- The nut that clamps a lathe tool post at its chosen angle, tightened with a spanner to 100 N m.
- Stud: M14 × 1.5, standing at least 22.6 mm above the seat; pull 36 kN.
- Seat (datum): a fixed ring, 14.5 mm inside and 25.4 outside, with a 0.5 chamfer on its rim and a 4 mm slot across it.
- Around the seat is a gap out to 26 mm, then the flat top of a hub that turns by hand, 0.4 mm below the seat and free to rise by 0.25. The nut must never touch the hub, and should keep swarf out of the gap.
- Used whenever the post is swivelled, with oily hands and coolant about.
- One per post, 3,000 posts a year.

A plain nut would leave the gap around the seat open, so this one has a 31 mm flange that reaches over it. Its underside is flat and clears the hub by 0.4, or by 0.15 when the hub has risen. The real contact is the ring between 15 and 24.4 mm less the slot, about 250 mm², so the pressure is 36,000 / 250 = 144 MPa. Toughened C45 takes that and costs less than alloy steel.

The body is 18.5 high, which gives 17.5 mm of full thread for a nut that is undone often, and it fits the shortest stud end. The hexagon is 22 across flats, leaving 4 mm of wall outside the thread.

It is turned and tapped from bar, then the hexagon is milled. The flats start 6.5 above the seat, 1 mm above the flange, so the cutter never touches it. A 1 mm fillet joins flange and body, and the crown is bevelled at 30°.

CAD program (build123d, mm):

```python
"""Flange nut."""

from math import radians, tan
from build123d import *

EDGE = 0.5
STUD_M = 14
NUT_AF, NUT_H, NUT_D, NUT_BEVEL = 22, 18.5, 25.4, 30
FLANGE_D, FLANGE_H, FLANGE_FILLET, HEX_Z = 31, 5.5, 1, 6.5

crown = NUT_AF / 2 - EDGE
with BuildPart() as nut:
    with BuildSketch(Plane.XZ) as section:
        Polygon((STUD_M / 2, 0), (FLANGE_D / 2, 0), (FLANGE_D / 2, FLANGE_H), (NUT_D / 2, FLANGE_H),
                (NUT_D / 2, NUT_H - (NUT_D / 2 - crown) * tan(radians(NUT_BEVEL))), (crown, NUT_H), (STUD_M / 2, NUT_H), align=None)
        fillet(section.vertices().group_by(Axis.Y)[1].sort_by(Axis.X)[0], FLANGE_FILLET)
        rings = section.vertices().group_by(Axis.X)
        chamfer(rings[0] + rings[-1], EDGE)
    revolve(axis=Axis.Z)
    with BuildSketch(Plane.XY.offset(HEX_Z)):
        Circle(FLANGE_D / 2)
        RegularPolygon(NUT_AF / 2, 6, major_radius=False, mode=Mode.SUBTRACT)
    extrude(amount=NUT_H, mode=Mode.SUBTRACT)

result = nut.part
```
